- What the shoe meets on a robot's brake-release pedal. Users must find it at a glance.
- It sits on a level steel flange, 4 mm thick, 36 mm across the robot and 28 mm fore and aft. The outer 8 mm of the 36 curve down, with a radius of 8 mm, into the lever's upright plate.
- Datum: a point on the flange's outer edge, level with its flat top, 21 mm ahead of its rear edge, straight above the lever's upright plate.
- The pad's long axis runs through the datum, turned 28° to the robot's cross direction to follow its corner. Two 4.2 × 13 mm tapping screws come up through the flange on that axis, 17 and 31 mm inboard.
- The foot presses with up to 300 N at the datum, and sometimes near the outer end.
- 85 mm is free above the flange for pad and shoe.
- Indoor use, grit and kicks. 2,000 a year.

Half of the pad overhangs its flange, so stiffness and screw grip decide the material: glass-filled nylon, injection moulded in blue so that the pad is seen.

It is a hollow cap of 88 × 44 × 22 mm with 3 mm walls, open below so that it draws straight off its core. The upper edge is rounded to 9 mm for the shoe.

Two 8.4 mm bosses take the tapping screws. With 300 N at 35 mm outboard, the pad tips over the outer boss's edge, 12.8 mm inboard. The screws stand 4.2 and 18.2 mm behind that edge, so the inner one holds about 300 × 47.8 × 18.2 / (4.2² + 18.2²) = 750 N, and the outer one 170 N. Past the flange and its own point, each screw has 5.6 mm of full thread in the nylon. At a cautious 40 MPa in shear that bears π × 4.2 × 5.6 × 40 = 3,000 N, so the inner screw holds.

A cross rib, 2 mm inboard, stiffens the roof over the flange's rounded bend. On the pad's axis it stands 2.3 mm clear of the bend. Only at the flange's front edge, where the gap falls to 0.1 mm, can it land under a foot, so the sum above doesn't count on it. A second rib, 20 mm outboard, stiffens the overhanging roof. Both ribs are 1.8 mm thick at the roof, thinner than the wall, to limit sink marks on the face.

The model, in build123d:

```python
"""Pedal pad."""

import math
from build123d import *

WALL = 3
FAR = 1000
RIB_DRAFT = 0.6
PAD = (88, 44, 22)
PAD_SCREWS = (-31, -17)


def tan(degrees):
    return math.tan(math.radians(degrees))


def outline(points):
    """A face through the corners (u, v), or (u, v, radius)."""
    turn = sum(a[0] * b[1] - b[0] * a[1] for a, b in zip(points, [*points[1:], points[0]]))
    with BuildSketch() as sketch:
        Polygon(*[p[:2] for p in (points if turn > 0 else points[::-1])], align=None)
        for u, v, radius in (p for p in points if len(p) > 2 and p[2] > 0):
            fillet(sketch.vertices().sort_by_distance((u, v, 0))[0], radius)
    return sketch.face()


def prism(plane, points, start=-FAR, end=FAR):
    return Solid.extrude(plane.offset(start) * outline(points), plane.z_dir * (end - start))


def frustum(plane, *levels):
    """A ruled body through the levels (height over the plane, corners)."""
    return Solid.make_loft([(plane.offset(height) * outline(points)).outer_wire() for height, points in levels], ruled=True)


def oblong(half_u, half_v, radius, u=0, v=0):
    return [(u + a * half_u, v + b * half_v, radius) for a, b in ((1, -1), (1, 1), (-1, 1), (-1, -1))]


def rod(at, way, d, length, d_end=None):
    plane = Plane(at, z_dir=way)
    return Solid.make_cone(d / 2, d_end / 2, length, plane) if d_end else Solid.make_cylinder(d / 2, length, plane)


def boss(x, y, z, up, length, d):
    """A screw boss whose free end lies at z, and which grows toward its root."""
    return rod((x, y, z), (0, 0, up), d, length, d + 2 * length * tan(RIB_DRAFT))


def pilot(x, y, z, up, depth, d):
    return rod((x, y, z), (0, 0, up), d, depth, d - 2 * depth * tan(RIB_DRAFT))


def pad_body(under):
    with BuildPart() as body:
        add(frustum(Plane.XY, *[(z, oblong(PAD[0] / 2 - g - under, PAD[1] / 2 - g - under, 15 - g - under)) for z, g in ((-under, 0), (PAD[2] - under, 1.5))]))
        fillet(body.faces().sort_by(Axis.Z)[-1].edges(), 9 - under)
    return body.part


with BuildPart() as pad:
    add(pad_body(0))
    add(pad_body(WALL), mode=Mode.SUBTRACT)
    add([boss(x, 0, 0, 1, PAD[2] - 2, 8.4) for x in PAD_SCREWS])
    add([prism(Plane.XZ, [(x - 0.7, 0), (x + 0.7, 0), (x + 0.95, PAD[2]), (x - 0.95, PAD[2])], -30, 30) & pad_body(WALL / 2) for x in (-2, 20)])
    add([pilot(x, 0, 0, 1, PAD[2] - WALL, 3.6) for x in PAD_SCREWS], mode=Mode.SUBTRACT)

result = pad.part
```
